This part closes the last joint of a robot arm and carries its status light.

Heights are from where the housing's sloping rim crosses the joint's axis.
- Housing: 82 mm outside, bore 77.2 mm, square to the rim and 3.8 mm deep. The rim slopes 8°, rising toward the side branch. Splashes must stay out.
- Three threaded M3 pillars end at 13 mm height, on a 64 mm circle, at 0°, 120° and 240° from the branch.
- A wire holder inside reaches 71 mm diameter at the rim.
- Lamp board: 72 mm across, 1.6 mm thick, underside at 20 mm, with 2.7 mm holes on a 66 mm circle at 60°, 180° and 300°. Its leads come from below.
- Translucent screw ring: M76 × 1, skirt 4.5 mm, seating at 29 mm, with an O-ring under its flange.
- A knock must not reach the pillars.
- 600 a year.

All the fits are round except for one sloping joint, so I turn the cap from 6061, then mill the slope.

It seats on the housing's rim, not on the pillars. The deck's underside lies at 13.2 mm, 0.2 mm above them, so a knock goes into the housing. A spigot 3.5 mm long, with an O-ring groove, enters the 77.2 mm bore square to the slope. The inside is 72 mm wide and clears the wire holder.

The deck is 6.8 mm thick. The cap's screws sit in pockets 3.7 mm deep; an M3 head with a 0.5 mm washer is 3.5 mm high, so the lamp board lies flat over them. Three M2.5 holes between them hold the board, and a 56 mm opening passes its leads.

Above the deck the wall rises to 29 mm. It is threaded M76 × 1 inside for the ring, and its plain first 1.5 mm takes the O-ring. Anodising stands up to wiping.

CAD program (CadQuery, mm):

```python
"""Light cap. z = 0 is the middle of the side branch; the brief's heights start at z = 43."""

import math
import cadquery as cq

FINE_GLAND = 0.8
FINE_GROOVE = 1.3
BREAK = 0.3  # small chamfer
CLEAR = {2.5: 2.9, 3: 3.4, 4: 4.5, 6: 6.6, 8: 9}  # ISO 273
SEAM_SLANT = 8  # the cap's seam rises toward the branch
LIP_H, LIP_PLAY, LIP_SEAL, POST_GAP = 3.5, 0.03, 1.7, 0.2  # the cap's spigot; the pillars end short of the deck, so that the cap seats on the housing
CAP_DECK = 6.8
CAP_POCKET_D = 6.5
CAP_POCKET = 3.7
HOLDER_T = 1.5

cap_r, seam, pillar_r = 41, 43, 32
lip_r, cap_bore, room_r = 38.6, 36, 37.5
# Heights, from the output end up
holder_z = 42.5
cap_pillar = 12
ledge_z = holder_z + HOLDER_T + cap_pillar + POST_GAP
top = ledge_z + CAP_DECK

LIGHT_RIM = 72
LENS_THREAD = 76
LENS_SOCKET = 6
LIGHT_LEDGE_R = 28
LIGHT_SCREW = 2.5


def turned(points):
    return cq.Workplane("XZ").polyline(points).close().revolve(360, (0, 0, 0), (0, 1, 0))


def on_seam(tool, lift=0):
    return tool.rotate((0, 0, 0), (0, 1, 0), -SEAM_SLANT).translate((0, 0, seam + lift))


low = math.floor(seam - LIP_H - cap_r * math.tan(math.radians(SEAM_SLANT)))
r = LENS_THREAD / 2
body = turned([
    (LIGHT_LEDGE_R, ledge_z + 1), (LIGHT_LEDGE_R + 1, ledge_z),
    (cap_bore, ledge_z), (cap_bore, low), (cap_r, low),
    (cap_r, LIGHT_RIM - BREAK), (cap_r - BREAK, LIGHT_RIM),
    (r + BREAK, LIGHT_RIM), (r, LIGHT_RIM - BREAK),
    (r, LIGHT_RIM - LENS_SOCKET), (room_r, LIGHT_RIM - LENS_SOCKET), (room_r, top),
    (LIGHT_LEDGE_R + BREAK, top), (LIGHT_LEDGE_R, top - BREAK),
])

# It seats on the housing's slanted rim, and a spigot with an O-ring centres it there.
lip, root = lip_r - LIP_PLAY, lip_r - FINE_GLAND
upper, lower = FINE_GROOVE / 2 - LIP_SEAL, -FINE_GROOVE / 2 - LIP_SEAL
below = cq.Workplane("XY").rect(4 * cap_r, 4 * cap_r).extrude(-30)
rebate = turned([
    (lip - 2 * BREAK, -LIP_H - BREAK), (cap_r + 3, -LIP_H - BREAK), (cap_r + 3, 0), (lip, 0),
    (lip, upper), (root, upper), (root, lower), (lip, lower), (lip, BREAK - LIP_H),
])
body = body.cut(on_seam(below, -LIP_H)).cut(on_seam(rebate))

deck = cq.Plane(origin=(0, 0, top), xDir=(1, 0, 0), normal=(0, 0, 1))
result = (
    body
    .copyWorkplane(cq.Workplane(deck))
    .polarArray(pillar_r, 0, 360, 3)
    .cboreHole(CLEAR[3], CAP_POCKET_D, CAP_POCKET, CAP_DECK)
    .copyWorkplane(cq.Workplane(deck))
    .polarArray(pillar_r + 1, 60, 360, 3)
    .hole(LIGHT_SCREW, CAP_DECK)
)
```
